- One side of a toy horse that walks on wheels: body, head and front leg, recognisable in profile.
- Datum: the floor under the front axle, x forward, z up, in mm.
- 2 mm rods turn at (0, 15), (1.7, 38.9) and (−65, 93.5).
- A drive cylinder's tab, 3.8 × 2.5 in section, swings 36° about (0.5, 86) and brings up to 3.2 N.
- A cross strip 15 high and 2.5 thick, at x = −24.2, enters from the side, then drops 4.5 to rest with its lower edge at z = 92. A notch in that edge, 4.5 deep and 2.4 wide, grips this part.
- A rump strip ends in a tab 5 wide and 2.5 thick, rising 30° towards the head. The middle of its top face is at (−72.5, 113.2).
- Room: x −100 to 95, z 5 to 165. A rear leg swings 0.2 outside.
- Indoors, for children from 8; no needle-sharp ears.
- 40,000 a year.

The plate is flat and its outline is free, so I laser-cut it from 2.5 mm plywood. The same plate serves the other side, shifted across and not turned over.

The rods get 2.2 mm running holes. The cylinder's tab measures 4.55 mm across its corners and turns in a plain 5 mm hole.

The cross strip must pass through before it drops. Its slot is therefore 15.5 mm high and 2.8 mm wide, and starts at z = 96.5, which is 4.5 mm above the strip's final lower edge. The wood below the slot is what the strip hooks over.

The rump tab is pressed into a slot of 4.9 × 2.4 mm, 0.1 mm tight each way. The plate's outer face stays flat, as the rear leg passes close to it.

The front leg narrows to just under 7 mm, but keeps over 2 mm of wood around both its rod holes. The two ear tips are rounded to 0.4 mm.

The part in CadQuery (millimetres):

```python
"""Side plate, drawn flat: x and y here are the brief's x and z, and the thickness runs along z."""

from math import cos, radians, sin
import cadquery as cq

T = 2.5  # basswood model plywood
TIGHT = 0.1  # interference of a tab in its slot, set with a slot gauge for each batch of sheet
SLOT = T - TIGHT
TIP_R = 0.4  # blunts the tips of the ears
RUNNING = 0.3  # of a plate in its slot
FREE = 0.5  # where cut sizes add up and nothing can be set
RUNNING_HOLE = 2.2  # lets the 2 mm rods turn freely
WHEEL_D = 30
FRONT_AXLE = (0, WHEEL_D / 2)
HIP = (-65, 93.5)
TRUNNION = (0.5, 86)
PAWL_REACH = 24  # from the front axle to the rod above it
FRONT_LEAN = -4
SIDE_OUTLINE = [
    [(0, 65.5), (-15, 66.2), (-30, 67.5), (-48, 70), (-66, 74), (-76, 78), (-82.5, 84), (-85, 92), (-84, 101), (-80.5, 109), (-76, 114.5), (-68.5, 118.7), (-60, 120), (-48, 118.6), (-34, 115.5), (-20, 113.8), (-10, 114.6), (-3, 117)],  # belly, rump, back
    [(-2, 119.2)], [(2.5, 119.8), (8.5, 122)], [(9.3, 125.2)], [(16, 125.8)], [(13.3, 127.8)], [(19.3, 130.2)], [(18.2, 131.8)], [(25.5, 131)],  # withers
    [(23.2, 134.8)], [(29.2, 133.7)], [(27.3, 136.6)], [(33, 134.5)], [(31.7, 138.4)], [(36.6, 137)], [(34.8, 140)], [(39.6, 137.8)], [(39, 142.4)], [(42.6, 141)], [(43.5, 142.7)], [(46.5, 141.9), (49.2, 140)],  # mane
    [(52, 143.7), (54.7, 147.2)], [(55.5, 141)], [(58.5, 144.2), (61.1, 147.2)], [(60.8, 141.5), (60.9, 136.7)],  # ears
    [(67, 127), (74, 117.5), (78.3, 112.3), (79.5, 108.5), (77.2, 103.7), (72.5, 101.6), (68.8, 102.7), (65, 107.5), (60, 111.2), (53, 114.5), (46.5, 117.3), (43.3, 116.7), (37, 108.7), (29.5, 99), (26.8, 93.7)],  # face, muzzle, throat
    [(26.5, 85), (25.2, 75.5), (21.5, 69.3), (17, 66.2)],  # chest
    [(10.5, 51.5), (5.8, 40), (3.2, 30.5), (2.4, 21.5), (3.4, 17), (8, 11.2)], [(7, 9.3), (2.5, 8.5), (-3, 9.7), (-4.4, 11.5), (-4.3, 16.5), (-4.2, 20.3)],  # shin, hoof
    [(-5.6, 23.2)], [(-4, 30.5), (-2.5, 37.5), (-2.3, 45), (-0.8, 55), (0, 65.5)],  # fetlock, back of the leg
]
EYE = [[(54.2, 129.3), (57.5, 129), (59.7, 126.5)], [(56.4, 126.8), (54.2, 129.3)]]
NOSTRIL = [[(71.8, 110.3), (72.2, 108.2), (73.2, 106.3)], [(70.8, 106.6), (70.1, 108.4), (71.8, 110.3)]]
CROSS_X, CROSS_Z, CROSS_H = -24.2, 92, 15
CROSS_DROP = 4.5
RUMP = (-72.5, 113.2)  # middle of its top face
RUMP_SLOPE = 30
RUMP_TAB = 5
TRUNNION_HOLE = 5


def polar(centre, r, angle):
    return (centre[0] + r * cos(radians(angle)), centre[1] + r * sin(radians(angle)))


FRONT_PAWL = polar(FRONT_AXLE, PAWL_REACH, 90 + FRONT_LEAN)


def profile(runs):
    """A closed wire of runs, each of which starts where the one before ended."""
    path = cq.Workplane("XY").moveTo(*runs[0][0])
    for run in [runs[0][1:]] + runs[1:]:
        if len(run) > 1:
            path = path.spline(run, includeCurrent=True)
        else:
            path = path.lineTo(*run[0])
    return path.wire()


rump_slot = (
    cq.Workplane("XY")
    .center(*polar(RUMP, T / 2, RUMP_SLOPE - 90))
    .transformed(rotate=(0, 0, RUMP_SLOPE))
    .rect(RUMP_TAB - TIGHT, SLOT)
    .extrude(T)
)

plate = (
    profile(SIDE_OUTLINE)
    .extrude(T)
    .edges("|Z")
    .edges(">Y")
    .fillet(TIP_R)
    .cut(profile(EYE).extrude(T))
    .cut(profile(NOSTRIL).extrude(T))
    .cut(rump_slot)
)

holes = (
    cq.Workplane("XY")
    .pushPoints([FRONT_AXLE, FRONT_PAWL, HIP])
    .circle(RUNNING_HOLE / 2)
    .extrude(T)
    .pushPoints([TRUNNION])
    .circle(TRUNNION_HOLE / 2)
    .extrude(T)
    .pushPoints([(CROSS_X, CROSS_Z + CROSS_DROP + (CROSS_H + FREE) / 2)])
    .rect(T + RUNNING, CROSS_H + FREE)
    .extrude(T)
)

result = plate.cut(holes)
```
